Job: end the upward swing of a suspension arm's tail softly, under the deck of a small indoor robot.
- A 10 mm post stands between base and deck, 119 mm from the arm's pivot. The buffer sits round it, against the deck's underside, and is glued to the post.
- With the arm level, its flat top lies 61 mm below the deck. It must be stopped at 9.5° of tilt.
- The arm is 40 mm wide. The post passes through a 17 mm hole in it, whose centre lies 1.5 mm farther from the pivot than the post.
- The stop force is about 200 N, from half the loaded robot's weight on one wheel.
- A 2 mm sensor lead runs under the deck, 17 mm from the post's axis, and limits the buffer to 30 mm diameter.
- 4,000 a year, indoors, for years without care.

The length follows from the tilt. A 28 mm buffer reaches 119 + 14 = 133 mm from the pivot, and at 9.5° the arm's top has risen there by 133 x tan 9.5° = 22 mm. A buffer of 61 - 22 = 39 mm would only just be touched there, at its far edge, and the arm would swing on to 10.5° before even hard rubber carried the load. So the buffer is 2.5 mm longer, 41.5 mm, and the gap is 19.5.

The diameter comes from the hole in the arm. With the arm level, its edge lies 10 mm from the post's axis on the far side. At 9.5° its upper edge has moved 4 mm toward the pivot, so a radius of 14 leaves 8 mm of rubber on solid metal there, where the arm bears.

The hardness decides where the arm ends. Common EPDM of 60 Shore A, with a modulus of about 3.6 MPa, has taken less than 40 N at 9.5°, and only some 175 N at 11.4°, where the hole's edge strikes the post. So the rubber must be 90 Shore A, about 20 MPa. At 9.5° the arm then bears on some 270 mm² and presses it by 1.56 mm on average: 20 x 1.56 / 41.5 = 0.75 MPa, or 200 N. The far edge is pressed by 2.9 mm and sees 1.4 MPa, which hard rubber bears.

So the arm ends at the 9.5° asked for, 1.9° short of the post.

The longer buffer takes 1° of the swing kept free for ramps: the arm touches it at 8.3° instead of 9.3°. From there on the rubber takes load off the caster at the arm's other end. So drive the robot over a 12° ramp with it, empty and loaded, before the first batch is cut.

The bore is 10.1, an easy fit on the post, and glue holds the buffer up against the deck. With one constant section the piece is simply cut from extruded EPDM tube of 90 Shore A. It needs no mould.

The model, in CadQuery:

```python
"""Upper buffer."""

import math
import cadquery as cq

AXLE_Y = -5
ARM_H = 25
ARM_Z = 96.5
ARM_PIVOT_Y = 72
ARM_SWING = 9.5  # degrees each way: the foot and the crest of a 12 degree ramp
BUFFER_Y = AXLE_Y - 42
ARM_BUFFER = BUFFER_Y - ARM_PIVOT_Y
BUFFER_D = 28
BUFFER_BORE = 10.1
DECK_Z = 170
BUFFER_GAP = round((BUFFER_D / 2 - ARM_BUFFER) * math.tan(math.radians(ARM_SWING)))
BUFFER_PRESS = 2.5  # added for what the rubber, EPDM of 90 Shore A, gives before it holds the arm at ARM_SWING
UPPER_BUFFER_L = DECK_Z - ARM_Z - ARM_H / 2 - BUFFER_GAP + BUFFER_PRESS
outer = BUFFER_D
bore = BUFFER_BORE
length = UPPER_BUFFER_L

result = cq.Workplane("XY").circle(outer / 2).circle(bore / 2).extrude(length)
```
